Ahead of each fork of a pallet truck swings a pair of 12 mm crank plates that works the roller at that fork's tip. If the load sits to one side, one fork wants to rise ahead of the other. This part ties the two inner cranks together.
- Inner faces of those cranks: 460 mm apart.
- Torque: 450 N m, from the rated load standing 50 mm off centre.
- One fork may lead the other by 2 mm at most, measured at the forks' pins, 180 mm from the cranks' pivot.
- It swings with the cranks through 39°, its axis 70 mm from their pivot. Behind the pivot, a wall stands at 99 mm; ahead, the steered drive unit reaches to 15 mm behind it.
- Outside each of the two cranks, 3 mm off, stands a fixed plate of the frame, which the crank swings past.
- Joined to both cranks for good; wet dirt from the floor.
- 150 a year.

Torsion calls for a closed tube, and the wall behind limits its size. With its axis 70 mm from the pivot, a 45 mm tube reaches 93 mm and passes the wall by 6.

A 7 mm wall gives 450,000 / 13,860 = 32 MPa, so strength is no issue. Twist is: over 460 mm the tube gives about half a degree, or 1.5 mm at the cranks' 180 mm radius, inside the 2 mm allowed.

Drawn S355 tube comes in this form and only needs sawing to 476 mm. Each end enters its crank by 8 of the plate's 12 mm. The remaining 4 mm make a recess for the weld, which therefore doesn't stand out towards the frame's plate, 3 mm beyond. There is nothing else to machine.

The model, in CadQuery:

```python
"""Rocker shaft."""

import cadquery as cq

FORK_X = 257.5
EYE_T = 25
LUG_T = 12
EYE_GAP = 3
CLEVIS = EYE_T / 2 + EYE_GAP + LUG_T / 2  # from the middle of a fork's pair of cranks to that of each crank
SHAFT_D = 45
SHAFT_WALL = 7
SHAFT_HALF = FORK_X - CLEVIS + 2


def make_rocker_shaft():
    """The torsion tube between the two inner cranks; it swings between drive unit and rear wall. Here its axis is z, and the origin lies midway between the cranks."""
    return (
        cq.Workplane("XY")
        .circle(SHAFT_D / 2)
        .circle(SHAFT_D / 2 - SHAFT_WALL)
        .extrude(SHAFT_HALF, both=True)
    )


result = make_rocker_shaft()
```
